- Stiffens a roof grating through which a generator set blows 7.5 m³/s of hot air upward.
- The grating is a 3 mm steel plate resting on two supports with 760 clear between them. Eight of these parts span that gap under it, 170 apart.
- Between the rows of slots the plate has lands 12 wide, one above each part. The slots must stay open.
- A fitter of 1 kN may put his whole weight over one of them, at mid-span.
- Rain falls through the grating.
- 1,600 a year.

The bar needs depth for bending and almost no width, because the air has to pass. A flat strip on edge gives both: S235, 3 thick and 50 deep. It hides behind its 12 mm land and covers no slot.

Taking all the fitter's bending on one bar, the moment is 1,000 × 760 / 4 = 190,000 N mm. The section modulus is 3 × 50² / 6 = 1,250 mm³, so the stress is 152 MPa, below the 235 MPa yield. It sags about 1.4 mm.

At 752 long it drops between the supports with 4 to spare at each end. So its ends hang from the plate, which carries 500 N from each of them over that gap. The moment there is 500 × 4 = 2,000 N mm; a land 12 wide and 3 thick has a modulus of 18 mm³, and takes it with 111 MPa. This holds only with a weld right at each end of the bar. The lower corners are rounded to 10.

The laser cuts it complete, with no bend. It is stitch-welded to the grating, with a stitch at each end and more between them, which keep its upper edge from buckling sideways. Both are powder coated together.

The part in build123d (millimetres):

```python
"""Grille bar."""

import math
from build123d import *

GRILLE_T = 3
GRILLE_BAR = (752, 50)
PLANES = {"X": Plane.YZ, "Y": Plane.XZ, "Z": Plane.XY}
RIGHT, FAR, UP = Vector(1, 0, 0), Vector(0, 1, 0), Vector(0, 0, 1)
WAYS = {"X": RIGHT, "Y": FAR, "Z": UP}


def rounded_path(points, radii, closed):
    """Lines through the points, with an arc of the given radius at each corner."""
    corners = []
    for k, (here, radius) in enumerate(zip(points, radii)):
        if not radius:
            corners.append((here,))
            continue
        back, ahead = (points[k - 1] - here).normalized(), (points[(k + 1) % len(points)] - here).normalized()
        half = math.acos(back.dot(ahead)) / 2
        crown = here + (back + ahead).normalized() * (radius / math.sin(half) - radius)
        corners.append((here + back * radius / math.tan(half), crown, here + ahead * radius / math.tan(half)))
    edges = []
    for corner, following in zip(corners, corners[1:] + [corners[0] if closed else corners[-1]]):
        if len(corner) == 3:
            edges.append(Edge.make_three_point_arc(*corner))
        if (following[0] - corner[-1]).length > 1e-6:
            edges.append(Edge.make_line(corner[-1], following[0]))
    return Wire(edges)


def outline(points):
    """A sketch with corners (u, v) or (u, v, radius)."""
    return Face(rounded_path([Vector(*p[:2]) for p in points], [p[2] if len(p) > 2 else 0 for p in points], True))


def symmetric(half):
    """The corners of one half, followed by their mirror image."""
    return [*half, *((-p[0], *p[1:]) for p in reversed(half))]


def pad(axis, sketches, start, end, mode=Mode.ADD):
    """Extrudes one sketch or several along an axis, from start to end."""
    place = Pos(WAYS[axis] * start) * PLANES[axis].location
    faces = [place * sketch for sketch in (sketches if isinstance(sketches, list) else [sketches])]
    extrude(faces, amount=abs(end - start), dir=WAYS[axis] * math.copysign(1, end - start), mode=mode)


length, height = GRILLE_BAR
with BuildPart() as bar:
    pad("Y", outline(symmetric([(length / 2, -height, 10), (length / 2, 0)])), -GRILLE_T / 2, GRILLE_T / 2)

result = bar.part
```
